This link joins the shoulder of a small robot arm to its elbow, 3,000 a year. From the shoulder housing's face as zero, it enters that housing's 82 mm bore, up to 10.6 mm deep, and is held by ten radial M4 screws 4.35 mm behind the face; the elbow housing's face stands at 131.95 mm, with a 65 mm bore up to 9 mm deep and eight radial M3 screws 3.7 mm behind it. The housings are 92 and 75 mm across, and a 3 mm dowel at each end, both in one line, fixes the angle: it is pressed into the link midway between two screws, as far behind the face as they are, and slides into a slot in the housing's bore. When a person leans on the arm, the link sees 77 N m of bending or 34 N m of twist. Wires with their plugs run loosely inside.

Both ends are round and share one axis, so the link is turned from thick extruded 6061 tube, and no die is needed for a single shape.

Each end is a spigot with a wall of about 6 mm. Radial screws need that depth, since the tapped spigot is all the thread they get. The spigots are 0.04 mm smaller than their bores and 9.6 and 8 mm long, so the shoulders meet before the spigots touch bottom.

Between them the tube narrows to 66 mm outside with a 3 mm wall. Bending gives 77,000 / 8,950 mm³ = 9 MPa and twist about 2 MPa, so strength is no issue. The diameter is kept large for stiffness: a 3 kg load at 582 mm tilts the tube's far end by only about 0.0001 rad.

Cones lead from the tube to the housings' diameters, with 10 mm blends on the outside. The 60 mm bore leaves the wires plenty of room. Where they come out, a sharp inside edge on the spigot could chafe them, so both ends have a 0.4 mm chamfer there.

CAD program (CadQuery, mm):

```python
"""Upper tube."""

import cadquery as cq

UPPER_ARM = 243.55
UPPER_OFFSET = 120
PILOT_PLAY = 0.04
LEAD_IN = 0.4
SUNK_HEAD = {3: 5.6, 4: 7.5}  # DIN 965, six-lobe drive
SEAM_SCREW_LENGTH = 10
DOWEL = 3
DOWEL_FIT = 0.02
SEAM_GAP = 0.4
BRIGHT_RIM = 1
RING_SEAT = 1
SPIGOT_WALL = 6


class Module:
    """One size of joint. Its origin is where barrel and port axes cross; z points to the cap and x to the port."""

    def __init__(s, r, nose, ring, seam_screw, seam_count):
        s.r, s.nose, s.ring, s.seam_screw, s.seam_count = r, nose, ring, seam_screw, seam_count
        s.neck, s.bore = s.r - RING_SEAT, s.r - 5
        s.spigot = s.ring + 1
        s.inset = s.ring - SUNK_HEAD[s.seam_screw] / 2 - 0.5  # as far from the port's face as the flat ring covers and the countersink has room
        s.seam = -s.nose - SEAM_GAP - BRIGHT_RIM


LARGE = Module(r=46, nose=56, ring=8.6, seam_screw=4, seam_count=10)
MEDIUM = Module(r=37.5, nose=47, ring=7, seam_screw=3, seam_count=8)
LARGE_PORT = UPPER_OFFSET + LARGE.seam - LARGE.ring
MEDIUM_PORT = 42
UPPER_TUBE_R = 33
UPPER_TUBE_WALL = 3
TUBE_BLEND = 10
UPPER_TUBE = UPPER_ARM - LARGE_PORT - LARGE.ring - MEDIUM_PORT - MEDIUM.ring


def radial_pin(diameter, middle, length, z):
    """A cylinder along X, with its middle at the given radius."""
    return cq.Workplane("YZ", origin=(middle - length / 2, 0, z)).circle(diameter / 2).extrude(length)


def spigot_holes(s, z):
    """What is cut out of a spigot: the tapped radial holes and the reamed one for its dowel."""
    step = 360 / s.seam_count
    screw = radial_pin(s.seam_screw, s.neck, 2 * (SEAM_SCREW_LENGTH + 1), z)
    holes = [screw.rotate((0, 0, 0), (0, 0, 1), (k + 0.5) * step) for k in range(s.seam_count)]
    # the dowel stands out of the spigot, between two screws
    return holes + [radial_pin(DOWEL - DOWEL_FIT, s.bore, 2 * (SPIGOT_WALL + 1), z)]


def upper_tube_section():
    big, small, end = LARGE.bore - PILOT_PLAY / 2, MEDIUM.bore - PILOT_PLAY / 2, UPPER_TUBE
    wide, bore, narrow = LARGE.bore - SPIGOT_WALL, UPPER_TUBE_R - UPPER_TUBE_WALL, MEDIUM.bore - SPIGOT_WALL
    return [(wide, -LARGE.spigot), (big, -LARGE.spigot), (big, 0), (LARGE.r, 0), (LARGE.r, 3), (UPPER_TUBE_R, 16),
            (UPPER_TUBE_R, end - 6.5), (MEDIUM.r, end - 2), (MEDIUM.r, end), (small, end), (small, end + MEDIUM.spigot),
            (narrow, end + MEDIUM.spigot), (narrow, end - 3), (bore, end - 9), (bore, 14), (wide, 6)]


tube = (
    cq.Workplane("XZ")
    .polyline(upper_tube_section()).close()
    .revolve(360, (0, 0, 0), (0, 1, 0))
    .faces("<Z or >Z").edges().chamfer(LEAD_IN)
)
tube = (
    tube.edges("%CIRCLE")
    .filter(lambda edge: abs(edge.radius() - UPPER_TUBE_R) < 0.01)
    .fillet(TUBE_BLEND)
)
for s, z in ((LARGE, -LARGE.inset), (MEDIUM, UPPER_TUBE + MEDIUM.inset)):
    for hole in spigot_holes(s, z):
        tube = tube.cut(hole)

result = tube
```
